- Takes torque from a gear wheel to the drive pulley of a small belt conveyor.
- Distances run from the front bearing's outer face.
- 0 to 6: bearing 8 x 19 x 6, which locates the shaft.
- 6 to 17.3: worm wheel, bore 8.02 mm, with a 2 x 2 x 8 key. It may not shift along the shaft.
- 24.5 to 30.5: second 8 x 19 x 6 bearing, fitted from the pulley end; its outer ring floats.
- 31.2 to 40.5: the shaft passes through a fixed 8.5 mm bore.
- 42.8 to 62.2: pulley, bore 6.02 mm, with two M3 set screws at 48 and 57.
- 62.5 to 67.5: bearing 6 x 13 x 5, slid on by hand.
- Torque is 0.11 Nm running at 174 rpm and 1.4 Nm in a jam; the belt pulls the pulley sideways with 40 N, and with about 140 N in that jam.
- Dry room, 200 a year.

The shaft steps down toward the pulley, so everything behind the wheel slides on from that end. It is turned from 303 stainless between 2 mm centres, and its seats are ground on the same centres. The centre holes are 60° cones, 2 mm at the mouth, with a 1 mm pilot that reaches 2.2 mm deep. In plain 90° cones 1 mm deep, a 60° centre would stand on its tip and not hold the shaft true.

Both 8 mm bearing seats are 8.006 mm, which presses the inner rings on. A 10.4 mm collar fills the space between wheel and rear bearing, so the wheel is trapped between it and the front ring. Past the rear seat the shaft drops to 7.8 mm, which lets that bearing slide up to its seat and clears the 8.5 mm bore.

At 42.8 mm a step to 5.99 mm stops the pulley, and the last bearing slides onto the same diameter. The set screws bear on a flat 15 mm long, 2.5 mm from the axis. Taken there as a 5.5 mm round, the shaft sees 16 × 1,400 / (π × 5.5³) = 43 MPa of shear in a jam. The 140 N pull, 25 mm from one bearing and 12.5 mm from the other, bends it with 1,170 / 16.3 = 72 MPa.

The keyway is 1.2 mm deep.

CAD program (FreeCAD, mm):

```python
"""Output shaft. Z runs along it toward the pulley, with the front bearing's outer face at Z = -29.5; keyway and flat lie toward +X."""

import FreeCAD as App
import Part
from FreeCAD import Vector

EDGE = 0.3  # broken edges and lead-ins
OUTPUT_BEARING = (8, 19, 6)  # 698
PULLEY_BEARING = (6, 13, 5)  # 686
SHAFT_TIGHT = 0.006
PUSH_FIT = 0.01  # rings that slide on by hand: H7 bores and g6 journals
BED_W = 36
PULLEY_L = 19.4
ADAPTER_T = 5
BOX_W = 28
BEARING_PROUD, SHAFT_PROUD = 1.5, 1.8
COVER_IN_BOX = 5
WORM_Y = -BOX_W / 2
WHEEL_FACE = 3.6
KEY_W = 2
KEY_L = 8
KEY_IN_SHAFT = 1.2
FRONT_BEARING_Y = -BOX_W - BEARING_PROUD
SHAFT_FRONT = FRONT_BEARING_Y - SHAFT_PROUD
WHEEL_Y = (FRONT_BEARING_Y + OUTPUT_BEARING[2], WORM_Y + WHEEL_FACE / 2)
REAR_BEARING_Y = -COVER_IN_BOX
SHAFT_COLLAR_D, SHAFT_NECK_D, SHAFT_REAR = 10.4, 7.8, 38.5
SHAFT_NECK = REAR_BEARING_Y + OUTPUT_BEARING[2] + EDGE
SHAFT_STEP = ADAPTER_T + (BED_W - PULLEY_L) / 2  # the pulley stops here
FLAT_L, FLAT_R = 15, 2.5  # under the pulley's set screws
CENTRE_D, CENTRE_PILOT_D, CENTRE_DEPTH = 2, 1, 2.2  # 60 degree centre holes; the pilot keeps the centre's tip free
DRILL_POINT = 0.3  # height of a drill's point, in diameters
BED_Y = ADAPTER_T + BED_W / 2


def turned(outside, inside=None):
    """A round piece about Z from its (diameter, z) outlines, both listed in the same direction."""
    inside = inside or [(0, outside[0][1]), (0, outside[-1][1])]
    points = [Vector(d / 2, 0, z) for d, z in [*outside, *reversed(inside)]]
    profile = Part.Face(Part.makePolygon(points + points[:1]))
    return profile.revolve(Vector(0, 0, 0), Vector(0, 0, 1), 360)


def plain(d, z0, z1):
    return [(d, z0), (d, z1)]


def shaft_outline(stock=0.0):
    """The output shaft's diameters; stock is what the grinder takes off each seat's."""
    big, small = OUTPUT_BEARING[0] + SHAFT_TIGHT + stock, PULLEY_BEARING[0] - PUSH_FIT + stock
    return [
        (big - 2 * EDGE, SHAFT_FRONT), *plain(big, SHAFT_FRONT + EDGE, WHEEL_Y[1]), *plain(SHAFT_COLLAR_D, WHEEL_Y[1], REAR_BEARING_Y),
        *plain(big, REAR_BEARING_Y, SHAFT_NECK), *plain(SHAFT_NECK_D, SHAFT_NECK + 2 * EDGE, SHAFT_STEP - EDGE), (SHAFT_NECK_D - EDGE, SHAFT_STEP),
        *plain(small, SHAFT_STEP, SHAFT_REAR - EDGE), (small - 2 * EDGE, SHAFT_REAR)]


KEY_Y = sum(WHEEL_Y) / 2
CENTRE_CONE = (CENTRE_D - CENTRE_PILOT_D) / 2 * 3**0.5  # depth of the 60 degree cone
CENTRE_HOLE = [(CENTRE_D, 0), *plain(CENTRE_PILOT_D, CENTRE_CONE, CENTRE_DEPTH - DRILL_POINT * CENTRE_PILOT_D), (0, CENTRE_DEPTH)]  # diameters, inward from the shaft's end

shaft = turned(shaft_outline(), [*((d, SHAFT_FRONT + z) for d, z in CENTRE_HOLE), *((d, SHAFT_REAR - z) for d, z in reversed(CENTRE_HOLE))])

key_x = OUTPUT_BEARING[0] / 2 - KEY_IN_SHAFT
r = KEY_W / 2
z0, z1 = KEY_Y - KEY_L / 2, KEY_Y + KEY_L / 2
a, b = Vector(key_x, -r, z0 + r), Vector(key_x, r, z0 + r)
c, d = Vector(key_x, r, z1 - r), Vector(key_x, -r, z1 - r)
slot = Part.Wire([
    Part.Arc(a, Vector(key_x, 0, z0), b).toShape(),
    Part.LineSegment(b, c).toShape(),
    Part.Arc(c, Vector(key_x, 0, z1), d).toShape(),
    Part.LineSegment(d, a).toShape(),
])
keyway = Part.Face(slot).extrude(Vector(KEY_W, 0, 0))
shaft = shaft.cut(keyway)

flat = Part.makeBox(FLAT_R, PULLEY_BEARING[0], FLAT_L, Vector(FLAT_R, -PULLEY_BEARING[0] / 2, BED_Y - FLAT_L / 2))
shaft = shaft.cut(flat)

result = shaft
Part.show(result)
```
